In a chipper's welded drum, each of the two blades needs a bed that carries it at 3,600 rpm.

Datum: the drum axis, with a radius drawn square to the blade's flat. Heights are along that radius.
- Blade: 104 mm long, 55 wide, 7.6 thick. Underside at height 100; edge 40.6 mm ahead of the radius, back 14.4 behind it. The back's lower corner has a 1 mm bevel.
- Its two M8 countersunk screws are 56 mm apart, 30 mm behind the edge.
- Two discs, 88 mm over their outer faces, carry the part.
- A 4 mm pocket wall comes up to height 88.5, its front face 28 mm ahead. A shell of 109 mm inside radius starts 34 mm behind.

Loads: 2,000 N pushing the blade back at each cut, and 4.4 kN outward. Both blades must run on the same circle. Wet wood. 4,000 a year.

Two blades on one circle cannot rely on welded positions. The seat is therefore laser cut from 15 mm S355 and welded into the drum, and only then are its bed, step and threads machined from the drum's axis.

The block is 100 x 62 mm and fills the space between pocket wall and shell. The bed is cut 3.5 mm deep over the front 42.4 mm. What remains behind it is a step 19.6 mm long that takes the cut. Above the blade's 1 mm bevel, 2.5 mm of height bears over 100 mm: 2,000 / 250 = 8 MPa. The screws are spared that push.

They hold the blade against 4.4 kN, 2.2 kN each, in M8 threads through the remaining 11.5 mm. The blade's edge stands 12.6 mm ahead of the block, clear over the pocket.

The part in OpenSCAD (millimetres):

```openscad
// Blade seat.
//
// x runs along the blade from its middle, y back from the block's front face, z outward from its underside.
// The origin lies 28 mm ahead of the brief's radius, at height 88.5.

$fn = 96;

CUT_R = 115;
DRUM_W = 100;
SEAT_H = 100;
SEAT_T = 15;
SEAT_W = 62;
SEAT_FRONT = -28;
SEAT_STEP = 3.5;
BLADE_W = 55;
BLADE_T = 7.6;
BLADE_PITCH = 56;
BLADE_HOLE = 30;
eps = 0.01;

function pair(pitch, y = 0) = [[-pitch / 2, y], [pitch / 2, y]];

TIP_X = -sqrt(pow(CUT_R, 2) - pow(SEAT_H + BLADE_T, 2));
SEAT_BAND = TIP_X + BLADE_W - SEAT_FRONT;
SEAT_HOLES = pair(BLADE_PITCH, TIP_X + BLADE_HOLE - SEAT_FRONT);

// A box between the given limits.
module block(x, y, z) {
    translate([x[0], y[0], z[0]])
        cube([x[1] - x[0], y[1] - y[0], z[1] - z[0]]);
}

module seat() {
    difference() {
        block([-DRUM_W / 2, DRUM_W / 2], [0, SEAT_W], [0, SEAT_T]);
        for (p = SEAT_HOLES)
            translate([p[0], p[1], -eps])
                cylinder(d = 8, h = SEAT_T + 2 * eps);
        // the blade's bed; the step behind it takes the cut
        block([-DRUM_W, DRUM_W], [-eps, SEAT_BAND], [SEAT_T - SEAT_STEP, SEAT_T + eps]);
    }
}

seat();
```
